Please draw the undriven half of a small robot's upper arm. Its partner, on the far side of a web, is turned by a servo; this one only swings along and holds up the elbow.

Along its length from the shoulder pivot: M3 pivot screws at 0 and 80 mm. The web, 3 mm thick, stands square to it on the centreline, with tabs 8 mm long centred on 24 and 50, and a trapped M3 nut at 35. A fixed support lies on one side at the shoulder, and the forearm on the other side at the elbow, each 0.2 mm away. The elbow brings up to 1 N across the beam, and the rod that works the forearm up to 6 N along it. It swings through 135 degrees, indoors, and pupils dismantle it. 1,000 a year.

With neighbours 0.2 mm away on either side, the beam has to be flat and of even thickness. Laser-cut 3 mm acrylic gives that without further work, provided the sheet is gauged first: cast acrylic as sold can be several tenths off, and only 2.9 to 3.1 mm will do for these gaps and the web's slots.

The outline is a tapered bar, from 6.5 mm radius at the shoulder to 5 mm at the elbow, since bending grows from the elbow back to the web's tabs. Both pivots are 3.2 mm holes that turn directly on their M3 screws; loads of a few newtons don't call for bearings.

The web's tabs get two slots of 8.2 x 3.2 on the centreline, where bending stress is lowest, and a 3.2 mm hole between them takes the screw that draws the joint tight. At the first slot the beam is about 12 mm deep. Even if it carried the 1 N alone, 60 N mm on a section modulus of about 72 mm³ is 0.8 MPa. The 6 N along it comes from the rod, which lies beyond the forearm with its middle 6.4 mm to one side, so it also bends the beam across its thickness: 38 N mm on about 13 mm³ beside the slot is 2.9 MPa, and the direct stress is 0.2 MPa. Together that makes about 3.9 MPa, still little for cast acrylic, which breaks at about 70 MPa.

CAD program (build123d, mm):

```python
"""Left beam."""

import math
from build123d import *

SHEET = 3  # black cast acrylic, gauged to 0.1 either way: all flat pieces
PLAY = 0.2  # in slots, and between links that move on each other
LAYER = SHEET + PLAY
M3_HOLE = 3.2
LINK_L = 80
BEAM_ROOT_R = 6.5
BEAM_TIP_R = 5
WEB_SCREW = 35
WEB_TABS = (24, 50)
WEB_TAB_L = 8


def polar(length, degrees):
    return Vector(length * math.cos(math.radians(degrees)), length * math.sin(math.radians(degrees)))


def heading(vector):
    return math.degrees(math.atan2(vector.Y, vector.X))


def tapered_bar(a, radius_a, b, radius_b):
    """Two round ends and their common tangents."""
    a, b = Vector(a), Vector(b)
    along, splay = heading(b - a), math.degrees(math.acos((radius_a - radius_b) / (b - a).length))
    with BuildSketch() as bar:
        with BuildLine():
            rear = ThreePointArc(*(a + polar(radius_a, along + turn) for turn in (splay, 180, -splay)))
            front = ThreePointArc(*(b + polar(radius_b, along + turn) for turn in (-splay, 0, splay)))
            Line(rear @ 1, front @ 0)
            Line(front @ 1, rear @ 0)
        make_face()
    return bar.sketch


def holes(places, diameter):
    with BuildSketch() as pattern:
        with Locations(*places):
            Circle(diameter / 2)
    return pattern.sketch


def beam_blank():
    with BuildSketch() as blank:
        add(tapered_bar((0, 0), BEAM_ROOT_R, (LINK_L, 0), BEAM_TIP_R))
        add(holes([(WEB_SCREW, 0), (LINK_L, 0)], M3_HOLE), mode=Mode.SUBTRACT)
        with Locations(*[(x, 0) for x in WEB_TABS]):
            Rectangle(WEB_TAB_L + PLAY, LAYER, mode=Mode.SUBTRACT)
    return blank.sketch


with BuildPart() as beam:
    with BuildSketch():
        add(beam_blank())
        Circle(M3_HOLE / 2, mode=Mode.SUBTRACT)
    extrude(amount=SHEET)

result = beam.part
```
